A leadscrew's two bearings get their preload from ground ring faces, so their inner rings must be clamped solid by a part on the shaft's M3 x 0.35 thread, tightened to 0.15 N m. Only the inner ring, 5.2 mm across, may be touched: the outer ring begins at 5.6 mm and stands still. The clamp turns inside a retainer's 8.5 mm opening, and a pulley follows 1.9 mm beyond the ring's face. It works in clean laboratory air at 150 rpm, and 600 are needed a year.

With 1.9 mm between ring and pulley, the nut must be thin, yet a spanner has to grip it. I turn and tap it from 5 mm hexagon brass bar, so the flats come with the stock.

The hexagon is 5.8 mm over its corners and would rub on the outer ring. A round nose, 4.6 mm across and 0.3 mm long, keeps it off and bears on the inner ring alone.

The full 1.9 mm is threaded: 1.9 / 0.35 = 5.4 turns. At 0.15 N m and a usual torque factor of 0.2, the clamp force is about 150 / (0.2 × 3) = 250 N. Over the nose's 9.5 mm² that is 26 MPa, light for brass. The corners clear the retainer's opening by 1.4 mm.

CAD program (build123d, mm):

```python
"""Locknut."""

from build123d import *

COVER_X = 50.5
BELT_X = 52.8
BELT_PLAY = 0.2
SCREW_D = 3
BEARING_W = 4
NIP = 0.2
STACK, RETAINER_X = 2 * BEARING_W, COVER_X + NIP
BEARING_X = RETAINER_X - STACK
LOCK_TO = BELT_X - BELT_PLAY - BEARING_X
LOCKNUT_AF, LOCKNUT_L, LOCKNUT_FACE, LOCKNUT_NOSE = 5, LOCK_TO - STACK, 4.6, 0.3
UP = (Align.CENTER, Align.CENTER, Align.MIN)

with BuildPart() as nut:
    with BuildSketch(Plane.XY.offset(LOCKNUT_NOSE)):
        RegularPolygon(LOCKNUT_AF / 2, 6, major_radius=False)
    extrude(amount=LOCKNUT_L - LOCKNUT_NOSE)
    Cylinder(LOCKNUT_FACE / 2, LOCKNUT_NOSE, align=UP)  # the nose bears on the inner ring only
    Hole(SCREW_D / 2)

result = nut.part
```
